Three antennas leave a quadcopter at its tail, and this part aims and holds them. Datum: frame centre, tail toward +y, rear deck at z 0, mm.

- Two posts at (±13.5, 78.6), 6 diameter over the 5 at each end and 5 between, run from the deck to the roof at z 25. The holder goes on from above before the roof.
- Two receiver antennas in tubes of 3 to 3.2, about 90° apart in plan, their wires coming from the bay in front.
- One video antenna with a stem of 3.8 to 4, pointing back and up.
- Battery leads, about 4.5 thick, come down at y 85 to z 20 and turn forward through the part.
- Antennas are pushed in by hand and must resist a light pull.
- No flexible plastic; 300 a year.

Slanted sockets in three directions would need a mould with several slides, so the holder is printed in PA12. This is stiff, and each grip needs its own spring.

Four slit sleeves, two on each post, have flats 5.8 mm across on the 6 mm ends. They spring open by a few tenths. At 24.75 mm high the holder is also captive under the roof.

The tube sockets are 3.3 mm bores, each 46° off straight back and rising 8°. The middle socket is 4.1 mm and rises 22°. In each, a 12 mm strip of wall is cut free as a jaw, and its pad stands 0.7 mm into the bore, so it grips the whole range of diameters. The pull it resists is to be tested.

Wires enter the tube sockets through 2 mm bores. A bay 18.6 mm wide with its floor at z 13 leaves 7 mm under the lead ends.

CAD program (CadQuery, mm):

```python
"""Antenna holder. Four slit sleeves grip the tail standoffs. Two slanted sockets take the receiver's antenna tubes, and a middle one the video antenna."""

import math
import cadquery as cq

POST_SHORT = 25
PRINT_PLAY = 0.25  # a side, round printed pieces
CLIP_D = 8.8  # printed collar on a standoff
CLIP_R, CLIP_SLIT = 2.5, 0.8  # it is slit, and grips the knurl with three flats, which open its jaw
SLEEVE_BORE = 5.8
TAIL_POST = (13.5, 78.6)
SLEEVE_LOW, SLEEVE_HIGH, SLEEVE_JAW, SLEEVE_SLIT = 9, 11, -90, -150  # heights, and where the jaw and the slit lie, in degrees from +x
ANTENNA_BODY = [(79.7, 0), (90, 0, 4), (97.5, 10, 8), (96, 21.5, 5), (79.7, 21.5)]
TUBE_ROOT, TUBE_D, TUBE_BORE, TUBE_L, TUBE_SPREAD, TUBE_RISE = (11.5, 84.5, 3.8), 7.4, 3.3, 18.5, 46, 8  # takes antenna tubes of 3 to 3.2
ANTENNA_PLAN = [(17.7, 79.7), (12.4, 98)]  # its sides run into the sleeves
ANTENNA_FRONT, ANTENNA_BAY = 82, 18.6  # its face between the sleeves, and that face's width
ANTENNA_EDGE, TUBE_EDGE, TUBE_BLEND = 3, 1.6, 1.5
TUBE_FLOOR, WIRE_BORE = 4, 2  # the tube's stop, and the antenna wire's way in from the rear bay
VIDEO_BORE, VIDEO_BORE_AT, VIDEO_RISE, VIDEO_L = 4.1, (82, 3.5), 22, 16.5  # takes a stem of 3.8 to 4
JAW_L, JAW_T, JAW_ANGLE, JAW_SLIT = 12, 2.1, 100, 0.8  # a sprung strip of each socket's wall
JAW_PAD, JAW_PAD_W, JAW_PAD_RAMP = 0.7, 1.4, 1.5  # its pad, which stands into the bore
LEAD_ROOM = (89, 13, 6)  # back, floor and corner radius of the room for the battery leads


def clip_bores(post, bore, jaw, slit):
    """The bores of two slit collars on a pair of standoffs. The flat toward jaw presses each standoff into the vee of the other two."""
    slot = (
        cq.Workplane("XY")
        .center(bore / 2, 0)
        .rect(CLIP_D - bore + CLIP_SLIT / 2, CLIP_SLIT)
        .extrude(POST_SHORT)
        .rotate((0, 0, 0), (0, 0, 1), slit)
    )
    return (
        cq.Workplane("XY")
        .polygon(3, 2 * bore)  # a triangle's corners lie twice as far out as its flats
        .extrude(POST_SHORT)
        .edges("|Z")
        .fillet(CLIP_R)
        .rotate((0, 0, 0), (0, 0, 1), jaw + 180)
        .union(slot)
        .translate((*post, 0))
        .mirror("YZ", union=True)
    )


def socket_room(bore, length):
    """What an antenna socket along z leaves empty: the bore, less its jaw's pad, and the gap round the jaw, which lies toward +x."""
    r, root = bore / 2, length - JAW_L

    def sector(radius, apex):
        reach = 2 * bore
        half = reach * math.tan(math.radians(JAW_ANGLE / 2))
        wedge = (
            cq.Workplane("XY")
            .polyline([(apex, 0), (apex + reach, -half), (apex + reach, half)])
            .close()
            .extrude(JAW_L + JAW_T)
        )
        return cq.Workplane("XY").circle(radius).extrude(JAW_L + JAW_T).intersect(wedge)

    pad = (
        cq.Workplane("XZ", origin=(0, JAW_PAD_W / 2, 0))
        .polyline([
            (r, length),
            (r - JAW_PAD, length - JAW_PAD_RAMP),
            (r, length - 2 * JAW_PAD_RAMP),
            (r + JAW_PAD, length - JAW_PAD_RAMP),
        ])
        .close()
        .extrude(JAW_PAD_W)
    )
    return (
        sector(r + JAW_T + JAW_SLIT, -JAW_SLIT / 2)
        .cut(sector(r + JAW_T, JAW_SLIT / 2))
        .translate((0, 0, root))
        .union(cq.Workplane("XY").circle(r).extrude(length + JAW_T))
        .cut(pad)
    )


def placed(room, plane, offset):
    """The room moved onto a plane, and along its normal."""
    return cq.Workplane(obj=room.val().moved(cq.Location(plane) * cq.Location((0, 0, offset))))


spread, rise = math.radians(TUBE_SPREAD), math.radians(TUBE_RISE)
tubes = []
for side in (1, -1):
    way = cq.Vector(side * math.sin(spread), math.cos(spread), math.tan(rise))
    tubes.append(cq.Plane((side * TUBE_ROOT[0], *TUBE_ROOT[1:]), way.cross(way.cross(cq.Vector(0, 0, 1))), way))
video_rise = math.radians(VIDEO_RISE)
video = cq.Plane(
    (0, *VIDEO_BORE_AT),
    (0, -math.sin(video_rise), math.cos(video_rise)),
    (0, math.cos(video_rise), math.sin(video_rise)),
)

# body
half_width = ANTENNA_PLAN[0][0] + 1
holder = (
    cq.Workplane("YZ", origin=(-half_width, 0, 0))
    .polyline([corner[:2] for corner in ANTENNA_BODY])
    .close()
    .extrude(2 * half_width)
)
for y, z, radius in ANTENNA_BODY[1:4]:
    holder = holder.edges(cq.selectors.NearestToPointSelector((0, y, z))).fillet(radius)
plan = (
    cq.Workplane("XY")
    .polyline(ANTENNA_PLAN + [(-x, y) for x, y in reversed(ANTENNA_PLAN)])
    .close()
    .extrude(POST_SHORT)
)
holder = holder.intersect(plan)
holder = holder.faces("<X or >X").edges("not <Y").fillet(ANTENNA_EDGE)

# sleeves, and the gap between the low and the high ones
sleeves = (
    cq.Workplane("XY")
    .pushPoints([(side * TAIL_POST[0], TAIL_POST[1]) for side in (1, -1)])
    .circle(CLIP_D / 2)
    .extrude(POST_SHORT - PRINT_PLAY)
)
gap_front = TAIL_POST[1] - CLIP_D
gap = (
    cq.Workplane("XY")
    .box(
        2 * (TAIL_POST[0] + CLIP_D),
        ANTENNA_FRONT - gap_front,
        POST_SHORT - SLEEVE_HIGH - SLEEVE_LOW,
        centered=(True, False, False),
    )
    .edges("|X and >Y")
    .fillet(TUBE_EDGE)
    .translate((0, gap_front, SLEEVE_LOW))
)
holder = holder.union(sleeves).cut(gap)

# bay between the sleeves, and the room for the battery leads
for back, floor, radius in ((ANTENNA_FRONT, 0, TUBE_EDGE), LEAD_ROOM):
    bay = (
        cq.Workplane("XY")
        .box(ANTENNA_BAY, ANTENNA_BAY, POST_SHORT, centered=(True, False, False))
        .edges("|Z")
        .fillet(radius)
        .translate((0, back - ANTENNA_BAY, floor))
    )
    holder = holder.cut(bay)

# antenna tubes' sockets, blended into the body
for tube in tubes:
    holder = holder.union(cq.Workplane(tube).circle(TUBE_D / 2).extrude(TUBE_L))
holder = (
    holder.faces("%CYLINDER")
    .faces("<X or >X")
    .edges("not (%LINE or %CIRCLE)")
    .fillet(TUBE_BLEND)
)
holder = holder.faces("<X or >X").edges().fillet(TUBE_EDGE)

tube_room = socket_room(TUBE_BORE, TUBE_L - TUBE_FLOOR)
for tube in tubes:
    holder = holder.cut(placed(tube_room, tube, TUBE_FLOOR))
for tube in tubes:
    wire = (
        cq.Workplane(tube)
        .workplane(offset=-2 * TUBE_FLOOR)
        .circle(WIRE_BORE / 2)
        .extrude(4 * TUBE_FLOOR)
    )
    holder = holder.cut(wire)

# video antenna's socket
holder = holder.cut(placed(socket_room(VIDEO_BORE, VIDEO_L + JAW_T), video, -JAW_T))

holder = holder.cut(clip_bores(TAIL_POST, SLEEVE_BORE, SLEEVE_JAW, SLEEVE_SLIT))

result = holder
```
